- Holds the front pivot of a camera gimbal that hangs under a plate in a survey aeroplane.
- Datum: the roll axis, running fore and aft.
- Plate's underside is 86 mm above the axis; the plate is 4 mm thick and can be slotted 24 mm either side of the middle.
- Pivot: a plain flanged bush, 5.5 mm outside and 6 mm long, pushed in from behind. The moving frame's boss turns 1.2 mm behind the hanger.
- The frame rolls 45° each way.
- Carries half of about 0.55 kg, at up to 4 g.
- The hanger's foot must stay above the pod's floor, 43 mm below the axis.
- One a year.

Half of 0.55 kg at 4 g is about 11 N, so stiffness and the bush's seat matter more than strength.

The bush is 6 mm long, and I choose 6 mm birch plywood so that it is supported almost from end to end. The hole is 5.6 mm: a laser-cut hole varies too much for a press fit, so the bush is set in adhesive.

The outline widens from 20 mm at the foot to 72 mm at the plate. The wide top resists sideways sway when the camera rolls. The foot ends 12 mm below the axis, leaving 9 mm of wood under the bush and 31 mm to the floor.

A triangular window takes out the middle and leaves two legs, each nearly 10 mm wide at its narrowest. If 5 N pushes fore and aft, 70 mm below that point, the legs see about 3 MPa.

Two tabs, 16 mm wide, rise 4 mm into the plate and finish flush, so the pivot's place is fixed before the glue sets.

The model, in CadQuery:

```python
"""Front hanger."""

import cadquery as cq

MID_PLY = 4
THICK_PLY = 6
TAB = 16
BELLY = 212
RAIL_H = 118
GIMBAL_Z = 258
DAMPER_H = 14
BUSH_D = 5.5
HANGER_TAB_Y = 24
SIDES = (-1, 1)


def window(corners, radius=3):
    """A polygon with round corners."""
    return (
        cq.Workplane("XY")
        .polyline(corners)
        .close()
        .extrude(THICK_PLY)
        .edges("|Z")
        .fillet(radius)
    )


RAIL_Z = BELLY + RAIL_H
GIMBAL_PLATE_Z = RAIL_Z + DAMPER_H


def hanger_blank(half_width):
    top = GIMBAL_PLATE_Z - GIMBAL_Z
    return (
        cq.Workplane("XY")
        .polyline([(-half_width, -12), (half_width, -12), (36, top), (-36, top)])
        .close()
        .extrude(THICK_PLY)
        .pushPoints([(s * HANGER_TAB_Y, top) for s in SIDES])
        .rect(TAB, 2 * MID_PLY)
        .extrude(THICK_PLY)
    )


hanger = (
    hanger_blank(10)
    .cut(cq.Workplane("XY").circle((BUSH_D + 0.1) / 2).extrude(THICK_PLY))
    .cut(window([(0, 16), (22, 70), (-22, 70)]))
)

result = hanger
```
